A toy exploration car has a two-part arm on its left side, and this piece joins upper arm to forearm at a fixed angle. Take the centre of the forearm's hole as datum, x to the rear, z up, with both arm parts lying outboard of one common plane. The forearm has a 2.8 mm square hole in a 5.2 mm square eye, 3 mm thick, turned 10 degrees so that its far end droops. The upper arm is 3 mm thick, fills z = −6.6 to −2.4 and ends at x = 2.4; its 2 mm square peg, 2.3 mm long, points inboard at x = 4.6, z = −4.55. The claw carries 3 g, 22.4 mm ahead of the datum. Children pose the arm indoors, and 100,000 pieces are needed a year.

The carried load is tiny: 0.003 x 9.81 x 22.4 = 0.7 N mm at the forearm's hole. A child's hand counts for more. 1 N up or down at the claw puts 1 x (22.4 + 4.6) = 27 N mm on the upper arm's peg, and shears that 2 mm square of ABS at up to 27 / (0.208 x 2³) = 16 MPa, where it yields at about 25. The arm must therefore turn at its shoulder before the push there reaches 1.5 N. What matters is that neither joint turns, so both stay square.

A 2.5 mm plate lies inboard of the common plane. Its foot runs back along the inboard face of the upper arm and has a 2 mm square hole for that arm's peg. Its upright carries a square peg, 2.6 mm long, which stops short of the forearm's outer face. The peg is turned by the 10 degrees and so sets the forearm's droop, though a square would also let it go on a quarter turn out. Four small ribs crush to grip the hole.

A block 3 mm thick fills the corner ahead of the upper arm's end, so the arm looks continuous from outside.

Peg and hole run the same way. The piece is therefore moulded in ABS in a plain two-part tool that opens along them, without slides.

The model, in CadQuery:

```python
"""Left elbow. x and z run from the centre of the forearm's hole, but y from the car's middle plane: the common plane lies at y = -16.1, and outboard is -y.
ARM_END, CLAW_EYE and ARM_PEG are measured from the upper arm's pivot."""

import cadquery as cq

PEG_DRAFT = 0.6  # degrees, on pegs, and on sockets that are deeper than 3
SLIP = 0.02  # a pin or key that must not rock is this much thinner than its socket
CRUSH, RIB = 0.1, 0.3  # crush ribs stand this much over their bore, and four take about 11 N to push home; half their width at the root
GAP = 0.1  # between faces that pass each other
CLAW_Y = 16
FOREARM_DROOP = 10
ARM_T = 3
ARM_END = -26.1
CLAW_EYE = (-28.5, 6.3)
CLAW_SQUARE = 2.8
ARM_PEG, ARM_SQUARE = (-23.9, 1.75), 2


def square(flats):
    return cq.Sketch().rect(flats, flats).vertices().fillet(0.3)


def ribs(plane, d, length, start=0, count=4):
    """V-ribs on what is pressed for good into a bore of d. They ramp down toward its tip, and are crushed to whatever size the bore has."""
    crest, ramp = (d + CRUSH) / 2, min(0.6, length / 3)

    def section(r):
        return [(r - RIB, -RIB), (r, 0), (r - RIB, RIB)]

    result = cq.Workplane(plane)
    for k in range(count):
        rib = (
            cq.Workplane(plane)
            .transformed(rotate=(0, 0, start + 360 * k / count))
            .polyline(section(crest)).close()
            .workplane(offset=length - ramp)
            .polyline(section(crest)).close()
            .workplane(offset=ramp)
            .polyline(section(crest - CRUSH)).close()
            .loft(ruled=True)
        )
        result = result.add(rib)
    return result


face, (x, z) = CLAW_Y + GAP, CLAW_EYE
side = cq.Plane(origin=(0, -face, 0), xDir=(1, 0, 0), normal=(0, -1, 0))
bottom, right = -0.3 - z, ARM_PEG[0] + 2.3 - x

part = (
    cq.Workplane(side)
    .polyline([(-2, bottom), (right, bottom), (right, 3.8 - z), (2, 3.8 - z), (2, 3), (-2, 3)])
    .close()
    .extrude(-2.5)
    .edges("|Y and >X").fillet(1.2)
    .edges("|Y and >Z").fillet(0.6)
    .edges("|Y and <X and <Z").fillet(0.4)
)

arm_stop = (
    cq.Workplane("XZ", origin=(-2, -face, bottom))
    .rect(ARM_END - GAP / 2 - x + 2, 3.1 - z - bottom, centered=False)
    .extrude(ARM_T)
    .edges("|Y").fillet(0.4)
)
part = part.union(arm_stop)

peg = (
    cq.Workplane(side)
    .transformed(rotate=(0, 0, FOREARM_DROOP))
    .placeSketch(square(CLAW_SQUARE - SLIP))
    .extrude(ARM_T - 0.4, taper=PEG_DRAFT)
)
part = part.union(peg)
for rib in ribs(side, CLAW_SQUARE, ARM_T - 0.5, start=FOREARM_DROOP).vals():
    part = part.union(cq.Workplane(obj=rib))

socket = (
    cq.Workplane("XZ", origin=(ARM_PEG[0] - x, -face, ARM_PEG[1] - z))
    .placeSketch(square(ARM_SQUARE))
    .extrude(-2.5)
)
result = part.cut(socket)
```
